- Closes the rear of a sheet-steel control box and carries its connections.
- Datum: the middle of the box floor's upper face.
- The tray is 130 mm wide inside. Lips 1 mm thick run along its top edges, their undersides 68 mm up, and leave a gap from x = -51 to +51. A flat lid lies on them.
- A USB socket stands behind the panel at x = 38, 58 mm up.
- To be fitted: a mains inlet for a 32 x 27.5 mm cut-out, a 16 mm stop button with a 30 mm head, and three motor sockets with bodies of 22.5 x 9 mm. Inlet and sockets snap into thin sheet.
- Mains wiring keeps to the +x side, and motor leads come along the -x wall.
- The panel must be earthed through the tray.
- 500 a year.

The snap-in parts ask for thin sheet, and a thin flat panel would be floppy. So this is a shallow pan in 1 mm DC01, laser cut with four bends, each flange reaching 12 mm into the box.

The lower and side flanges lie against the tray and are spot welded to it. That joins the metal for the earth and leaves no screws. The panel is then powder coated together with the tray. The upper flange is 101 mm long and fits between the lips, level with them, so the lid is supported at the rear too.

The openings follow the wiring. The inlet is at x = 40, below the USB window. The motor sockets are stacked at x = -42, with 5 mm of sheet between their windows. The stop button sits alone in the middle, 30 mm up. Its head has at least 7 mm free on each side, so it can be pressed between the plugs.

The part in CadQuery (millimetres):

```python
"""Rear panel. A shallow pan, spot welded into the tray by its lower and side flanges.

The origin lies 6 mm below the brief's datum and 144 mm in front of it, in line with the tray's front edge; y points to the rear, z up.
"""

import math
import cadquery as cq

BOX_W, BOX_L, BOX_LOW, BOX_HIGH, SHEET, BEND_R = 132, 288, 5, 75, 1, 1
BOX_RETURN = 15
BOX_GAP = 0.5
REAR_LAP = 12
POLE = 5.08
SOCKET_H = 9
SOCKET_PLAY = 0.5
REAR_SOCKETS = {axis: (-42, 18 + 14.5 * k) for k, axis in enumerate("XYZ")}  # x, z on the rear panel
STOP_AT = (0, 36)
STOP_HOLE = 16.2
INLET_AT, INLET_CUT = (40, 30), (32, 27.5)  # IEC C14, lying on its side
USB_AT, USB_WINDOW = (38, 64), (14, 11)
SOCKET_W = 4 * POLE + 2.2
SOCKET_WINDOW = (SOCKET_W + SOCKET_PLAY, SOCKET_H + SOCKET_PLAY)

BEND_OUT = BEND_R + SHEET
LIP_X = BOX_W / 2 - BOX_RETURN
REAR_X, REAR_LOW, REAR_HIGH = BOX_W / 2 - SHEET - BEND_OUT, BOX_LOW + SHEET + BEND_OUT, BOX_HIGH - BEND_OUT  # where the rear panel's bends begin
REAR_FLANGES = (REAR_X - SHEET, LIP_X - BOX_GAP, (REAR_HIGH - REAR_LOW) / 2 - SHEET)  # half the lengths of the lower one, the upper one and those at the sides

web, end, middle = BOX_L - SHEET / 2, BOX_L - REAR_LAP, (REAR_LOW + REAR_HIGH) / 2
lower, upper, side = REAR_FLANGES


def rear_wall_cuts():
    """In (x, z).."""
    wall = cq.Workplane("XZ", origin=(0, web, 0))
    cuts = wall.pushPoints(list(REAR_SOCKETS.values())).rect(*SOCKET_WINDOW).extrude(SHEET, both=True)
    cuts = cuts.union(wall.center(*STOP_AT).circle(STOP_HOLE / 2).extrude(SHEET, both=True))
    for at, size in ((INLET_AT, INLET_CUT), (USB_AT, USB_WINDOW)):
        cuts = cuts.union(wall.center(*at).rect(*size).extrude(SHEET, both=True).edges("|Y").fillet(2))
    return cuts


def bent_flange(plane, start, way, half):
    """A flange and its bend, which begins at start and leads outwards, way being 1 or -1."""
    bend_y = BOX_L - BEND_OUT
    c = math.sqrt(0.5)
    return (
        plane.moveTo(start, BOX_L - SHEET)
        .threePointArc((start + way * BEND_R * c, bend_y + BEND_R * c), (start + way * BEND_R, bend_y))
        .lineTo(start + way * BEND_R, end)
        .lineTo(start + way * BEND_OUT, end)
        .lineTo(start + way * BEND_OUT, bend_y)
        .threePointArc((start + way * BEND_OUT * c, bend_y + BEND_OUT * c), (start, BOX_L))
        .close()
        .extrude(half, both=True)
    )


upright = cq.Workplane("ZY")
level = cq.Workplane("XY", origin=(0, 0, middle))

panel = (
    cq.Workplane("XY")
    .box(2 * REAR_X, SHEET, REAR_HIGH - REAR_LOW)
    .translate((0, web, middle))
    .union(bent_flange(upright, REAR_LOW, -1, lower))
    .union(bent_flange(upright, REAR_HIGH, 1, upper))
    .union(bent_flange(level, -REAR_X, -1, side))
    .union(bent_flange(level, REAR_X, 1, side))
    .cut(rear_wall_cuts())
)

result = panel
```
